If a heavy robot's swing drive runs past its limit, a pin on the base strikes a sliding stop, and this part has to save the castings. It sits between the stop's two steel plates, which are 140 mm apart face to face and 66 mm high.

- The pin pushes one plate squarely toward the other, within 10 mm of the part's centre line.
- The drive can lean on the stop with 60 kN. That must leave no mark.
- A full overrun brings about 13 kJ, to be absorbed within the 140 mm.
- The pin's seat in the base bears 200 kN at most.
- The nearest guide rod's surface is 53 mm from the centre line. The underside of the turret's iron deck is 37 mm above that line.
- It may be scrapped after one hit. 400 a year, plus spares; splash water.

Something has to give between 60 and 200 kN and keep giving over a long stroke. A short steel tube, loaded along its axis, folds like a concertina and does that without any mechanism.

I take a standard tube of 48.3 × 4.5 mm in S235, start its first fold in a press and saw it to 140 mm. Its section is π × 43.8 × 4.5 = 619 mm². The drive's 60 kN make 97 MPa. Acting 10 mm off the centre line, they add 600 N m of bending, which is 97 MPa on a section modulus of 6210 mm³. That makes 194 MPa, still under yield. Folding starts near 619 × 235 = 146 kN. If that force held over 93 mm, the tube would take 13.5 kJ. The force wavers as the folds form, so a drop test must confirm the 13 kJ. Mild steel folds without cracking. But 235 MPa is only its least yield: many tubes have over 300, and above 323 MPa the first peak passes the seat's 200 kN. So the tube is ordered normalised, with a tested yield of 280 MPa at most, which makes 173 kN. A quick blow can raise the yield by half again, which makes 260 kN, so a plain tube would overload the seat.

That is why the first fold is started slowly in a press, which takes the first peak instead of the seat. The press stops when the force has fallen to 130 kN, of which a blow makes 195 kN. The drive's 60 kN, 10 mm off centre, make 194 MPa, twice as much as on the centre line, so the fold feels them as 120 kN and keeps its shape. Over 93 mm, the 13 kJ ask for 140 kN on average. The later folds have peaks of their own, so the drop test is made with the first fold started, and must show both that average and a peak under 200 kN.

The started fold stands out by about 7 mm, which keeps the tube within the plates' 66 mm. For the folds of a hit, which stand out by about 9 mm, the tube leaves 29 mm to the rod and 13 mm to the deck above. A tube of 60.3 × 3.6 mm has much the same section, but leaves only 7 mm under the deck, so its folds would press on the turret's casting. After the press the tube is sawn to 140 mm; square ends are all it needs, since both are welded to the plates.

The model, in FreeCAD, shows the started fold with straight flanks:

```python
"""Crush tube."""

import FreeCAD as App
import Part
from FreeCAD import Vector

CRUSH_D = 48.3
CRUSH_WALL = 4.5
CRUSH_L = 140
FOLD = [(0, 5), (7, 16), (0, 27)]  # the first fold, started in a press: how far it stands out, and at what height


def inset(points, by):
    """An open line, moved to its left."""
    ways = [(Vector(*b, 0) - Vector(*a, 0)).normalize() for a, b in zip(points, points[1:])]
    moved = [Vector(*p, 0) + Vector(0, 0, 1).cross(u + v) * (by / (1 + u.dot(v))) for p, u, v in zip(points, ways[:1] + ways, ways + ways[-1:])]
    return [(p.x, p.y) for p in moved]


def spin(half_section):
    """Revolves a half section (r, z) about the Z axis."""
    points = [Vector(r, 0, z) for r, z in half_section]
    face = Part.Face(Part.makePolygon(points + points[:1]))
    return face.revolve(Vector(0, 0, 0), Vector(0, 0, 1), 360)


outside = [(CRUSH_D / 2 + out, z) for out, z in [(0, 0), *FOLD, (0, CRUSH_L)]]
tube = spin(outside + inset(outside, CRUSH_WALL)[::-1])

result = tube
Part.show(result)
```
